- Holds the windows of a thermal and a zoom camera in a tilting gimbal head, and closes it at the front.
- Datum: on the tilt axis, at the split; seen from the front, x right, y up, z forward.
- Rear half: 96 x 53.8 mm, R9 corners, centred at x = −7.5, wall 1.4 mm. Its M2.5 screws arrive at x = −43 and 28, y = ±22.7.
- Thermal window: 37 mm disc, 1.5 mm thick, at x = −31.5, bonded. The lens behind it ends at z = 31.
- Lens hood: 37 mm ring, 6 mm long, its rear outer edge chamfered by 0.75 mm, at x = 14.5, bonded. A 28 mm lens barrel reaches into it, to z = 30.5.
- A memory card, 1.2 mm thick, goes in from below at x = −8.5, between z = 0.7 and 12.3.
- A 38 mm motor (right) and a 32 mm bearing seat (left) pass through the sides on the tilt axis.
- Turning room: 47 mm radius. 500 a year, outdoors.

Both optical parts should sit flush, so the front is 35 mm deep and has a seat for each. The corners then turn at about 44 mm, inside the room given.

The seats are 37.1 mm wide. The thermal one is 1.5 mm deep, with a 33 mm opening that leaves a 2 mm ledge for adhesive. The hood's is a 6 mm deep cup with a 28.8 mm opening, through which the lens barrel passes. The foot of this deeper cup is rounded to ease the flow and the stress.

It is injection moulded in PC-ABS, with 1.4 mm walls and 0.5° of draft. The card's slot and the two side openings all run out to the split. Their edges lean by 4°, so the mould closes on them and needs no slides.

Four posts take heat-set M2.5 inserts, which outlast threads cut in plastic when the case is opened for service.

CAD program (CadQuery, mm):

```python
"""Camera front."""

import math
import cadquery as cq

M25_INSERT = 3.5
DRAFT = 1
SHUT_OFF, INSIDE_R = 4, 0.75  # the lean of edges where mould halves meet, and the round in a moulding's inside corners
PITCH_FACE = 46
BELL_D = 38
BELL_H = 11
CAMERA_X, CAMERA_W, CAMERA_H, CAMERA_R, CAMERA_EDGE = -7.5, 96, 53.8, 9, 2.2
CAMERA_FRONT = 35
CAMERA_WALL = 1.4
CAMERA_DRAFT = 0.5
THERMAL_X, ZOOM_X, WINDOW_D, LENS_D = -31.5, 14.5, 37, 28
WINDOW_T = 1.5
HOOD_L = 6
CASE_SCREWS = [(x, y) for x in (-43, 28) for y in (-22.7, 22.7)]
CAMERA_BOARD_X = -8.5
CARD_SLOT = (1.8, 13)  # for its memory card, in the case's underside
SEAT_X = -55.5
SEAT_D = 32
SEAT_T = 4
BRACKET_LEFT, BRACKET_RIGHT = SEAT_X + SEAT_T, PITCH_FACE - BELL_H


def polar(radius, angle):
    return radius * math.cos(math.radians(angle)), radius * math.sin(math.radians(angle))


def drafted(diameter, length, angle=DRAFT):
    """The diameter that a drafted boss has grown to after length."""
    return diameter + 2 * length * math.tan(math.radians(angle))


def camera_case(depth, inset):
    """Half of the camera's outside from the split at z = 0, inset from it."""
    outline = cq.Sketch().rect(CAMERA_W - 2 * inset, CAMERA_H - 2 * inset).vertices().fillet(CAMERA_R - inset)
    return (
        cq.Workplane("XY", origin=(CAMERA_X, 0, 0))
        .placeSketch(outline)
        .extrude(depth - inset, taper=CAMERA_DRAFT)
        .faces(">Z")
        .edges()
        .fillet(CAMERA_EDGE - inset)
    )


def axis_notches():
    """Cutter for the openings round the pitch bell and the idler seat: half rounds whose ends lean out toward the split."""
    notches = cq.Workplane()
    for x, diameter, way in ((BRACKET_RIGHT, BELL_D + 0.8, 1), (BRACKET_LEFT, SEAT_D + 0.8, -1)):
        (y, z), foot = polar(diameter / 2, SHUT_OFF), diameter / 2 / math.cos(math.radians(SHUT_OFF))
        notches = notches.add(
            cq.Workplane("YZ", origin=(x, 0, 0))
            .moveTo(y, z)
            .threePointArc((0, diameter / 2), (-y, z))
            .lineTo(-foot, 0)
            .lineTo(foot, 0)
            .close()
            .extrude(way * CAMERA_W / 2)
        )
    return notches


def card_notch():
    """Cutter for the memory card's slot, which opens to the split."""
    width, height = CARD_SLOT
    foot = drafted(width, height, SHUT_OFF)
    return (
        cq.Workplane("XZ", origin=(CAMERA_BOARD_X, -(CAMERA_H / 2 - CAMERA_WALL - 1), 0))
        .polyline([(-foot / 2, 0), (foot / 2, 0), (width / 2, height), (-width / 2, height)])
        .close()
        .extrude(CAMERA_H / 2)
    )


WINDOW_SEATS = [(THERMAL_X, WINDOW_T, WINDOW_D - 4), (ZOOM_X, HOOD_L, LENS_D + 0.8)]  # place, depth, aperture

outside, room = camera_case(CAMERA_FRONT, 0), camera_case(CAMERA_FRONT, CAMERA_WALL)
inner = CAMERA_FRONT - CAMERA_WALL

front = outside.cut(room)
for x, depth, _ in WINDOW_SEATS:
    seat = cq.Solid.makeCone(WINDOW_D / 2 + 1.3, WINDOW_D / 2 + 1.4, depth, cq.Vector(x, 0, inner - depth))
    front = front.union(cq.Workplane(obj=seat))
    front = front.edges(cq.selectors.NearestToPointSelector((x, 0, inner))).fillet(INSIDE_R)
front = front.cut(axis_notches()).cut(card_notch())

# posts for M2.5 inserts
posts = cq.Workplane().pushPoints(CASE_SCREWS).circle(3.4).extrude(inner, taper=-0.5)
inserts = cq.Workplane().pushPoints(CASE_SCREWS).circle(M25_INSERT / 2).extrude(inner, taper=0.5)
front = front.union(posts).cut(inserts)

for x, depth, aperture in WINDOW_SEATS:
    window = cq.Solid.makeCone(
        WINDOW_D / 2 + 0.05, drafted(WINDOW_D + 0.1, depth, 0.5) / 2, depth, cq.Vector(x, 0, CAMERA_FRONT - depth)
    )
    opening = (
        cq.Workplane("XY", origin=(x, 0, inner - depth)).circle(aperture / 2).extrude(depth + CAMERA_WALL)
    )
    front = front.cut(cq.Workplane(obj=window)).cut(opening)

for z, radius in ((CAMERA_FRONT - HOOD_L, INSIDE_R), (inner - HOOD_L, INSIDE_R + CAMERA_WALL)):  # the foot of the hood's cup, inside and out
    front = (
        front.edges("%CIRCLE")
        .edges(cq.selectors.BoxSelector((ZOOM_X - 1, -1, z - 0.1), (ZOOM_X + 1, 1, z + 0.1)))
        .edges(cq.selectors.RadiusNthSelector(-1))
        .fillet(radius)
    )

result = front
```
